We need the short outer brush for a pool cleaner's half roller. It scrubs tiles and rough plaster beside a foam drive ring.

Along the roller, x counts from the robot's mid plane. The ring, 96 mm in diameter, ends at x 127.5. The plastic roller tube ends at x 155.5 and a fixed side plate stands at x 157.5. Between ring and tube end, the tube tapers from 51.1 to 50.5 mm diameter. Four ribs run along it, 90° apart and 0.8 mm high, 2.3 mm wide at the ring and 1.8 mm at the end. The brush goes on from that end.

The roller turns both ways at 38 rpm with up to 3.3 N m. The brush should reach the surface the ring runs on without lifting the ring. Chlorinated water; worn brushes get replaced. Four per robot, 120,000 a year.

A sleeve that stretches over the tube needs no glue and can be replaced, so the brush is one TPE moulding, 28 mm long. Its bore tapers with the tube and is 2.3% smaller all along. Four grooves, 3 mm wide, take the tube's ribs. If this brush took all 3.3 N m, each rib would press with 32 N, about 1.4 MPa.

Twenty fins reach a radius of 47.9 mm, level with the ring, so they wipe without lifting it. They thin from 1.9 to 1.1 mm and bend easily at the tip. Between them stand rows of three bristles, 2.3 mm thick at the root, up to a radius of 43 mm; they touch where the surface is uneven. Each groove lies under a fin, where the 1.1 mm of sleeve left is backed up.

Four mould jaws open outwards. A small bevel at each root helps fins and bristles flex out of them.

The part in build123d (millimetres):

```python
"""End brush, drawn with the roller's axis along Z: heights are x, counted from the robot's mid plane."""

from build123d import *

DRAFT = 1.0
FINE = 0.6
ROLLER_R = 48
BRUSH_X, RING_X, ROOT_R, FINS, FIN_PITCH, BRISTLE_PITCH = (4.3, 155.5), (101, 127.5), 27.5, 20, 24.3, 8.1
BRUSH_BORE = 49.4
FIN_ROOT, FIN_TIP, SLIT_DEEP, BRISTLE_D, BRISTLE_R = 1.9, 1.1, 12, 2.3, 43
ROOT_FLARE = 0.6  # fins and bristles draw out of the mould over this bevel, and flex on it in use
TUBE_BORE = 47
KEYS, KEY_R, KEY_TURN = 4, 26.4, 40.5  # ribs on the tube, in grooves of the brush, each under a fin
CUT, KEEP = Mode.SUBTRACT, Mode.INTERSECT
MID = [(0, 0)]


def discs(d, spots=MID):
    with BuildSketch() as sketch:
        with Locations(spots):
            Circle(d / 2)
    return sketch.sketch


def oblongs(w, h, r=0, spots=MID, turn=0):
    with BuildSketch() as sketch:
        with Locations(spots):
            if r >= min(w, h) / 2:
                SlotOverall(max(w, h), min(w, h), rotation=turn + 90 * (h > w))
            elif r:
                RectangleRounded(w, h, r, rotation=turn)
            else:
                Rectangle(w, h, rotation=turn)
    return sketch.sketch


def outline(points):
    """A polygon; a third number rounds that corner."""
    with BuildSketch() as sketch:
        Polygon(*[p[:2] for p in points], align=None)
        for p in points:
            if len(p) > 2:
                fillet(sketch.vertices().sort_by_distance((*p[:2], 0))[0], p[2])
    return sketch.sketch


def mirrored(half):
    """The corners of a figure that is symmetric about its upright axis."""
    return half + [(-p[0], *p[1:]) for p in half[::-1]]


def spokes(count, r0, r1, w, start=0):
    with BuildSketch() as sketch:
        with PolarLocations((r0 + r1) / 2, count, start):
            Rectangle(r1 - r0, w)
    return sketch.sketch


def prism(sketch, z0, z1, draft=DRAFT, mode=Mode.ADD, on=Plane.XY):
    """Extrudes a sketch from level z0 to level z1; it narrows towards z1 by the draft."""
    way = on.z_dir * (1 if z1 > z0 else -1)
    faces = [f.moved(on.offset(z0).location) for f in sketch.faces()]
    return extrude([f if f.normal_at().dot(way) > 0 else -f for f in faces], abs(z1 - z0), taper=draft, mode=mode)


def peg(d, z0, z1, spots=MID, draft=DRAFT, mode=Mode.ADD, on=Plane.XY):
    return prism(discs(d, spots), z0, z1, draft, mode, on)


def hole(d, z0, z1, spots=MID, draft=0, on=Plane.XY):
    return peg(d, z0, z1, spots, draft, CUT, on)


BRUSHES = {"Brush": (BRUSH_X[0], RING_X[0], 4, 1), "End brush": (BRUSH_X[1], RING_X[1], 1, 0)}  # at the tube's end, at the ring, flaps in a fin, bristles left out
name = "End brush"

narrow, wide, flaps, skip = BRUSHES[name]
x0, x1 = sorted((narrow, wide))
rows, sunk = [(0, x0 + BRISTLE_PITCH * (k + 0.5)) for k in range(skip, 3 * flaps)], ROOT_R - 0.2
with BuildPart() as fin:
    section = mirrored([(FIN_ROOT / 2 + ROOT_FLARE, sunk), (FIN_ROOT / 2, sunk + ROOT_FLARE + 0.2), (FIN_TIP / 2, ROLLER_R - 0.1)])
    prism(outline([(r, across) for across, r in section]), x0 + 0.5, x1 - 0.5, 0)
    for k in range(1, flaps):
        prism(oblongs(4, 1.6, 0, [(0, x0 + k * FIN_PITCH - 0.5)]), ROLLER_R, ROLLER_R - SLIT_DEEP, FINE, CUT, Plane.YZ)
    prism(outline([(ROOT_R - 2, BRUSH_X[0] + 3), (ROLLER_R, BRUSH_X[0] + 1), (ROLLER_R, BRUSH_X[1] - 6), (ROOT_R - 2, BRUSH_X[1] - 0.5)]), -2, 2, 0, KEEP, Plane.XZ)
with BuildPart() as bristles:
    peg(BRISTLE_D, sunk, BRISTLE_R, rows, 1.7, on=Plane.YZ)
    peg(BRISTLE_D + 2 * ROOT_FLARE, sunk, sunk + ROOT_FLARE + 0.3, rows, 40, on=Plane.YZ)
with BuildPart() as brush:
    peg(2 * ROOT_R, x0, x1, draft=0)
    hole(BRUSH_BORE, narrow, wide, draft=-0.55)
    with PolarLocations(0, FINS, 90 / FINS):
        add([fin.part, bristles.part.rotate(Axis.Z, 180 / FINS)])
    prism(spokes(KEYS, TUBE_BORE / 2, KEY_R, 3, KEY_TURN), x0, x1, 0, CUT)

result = brush.part
```
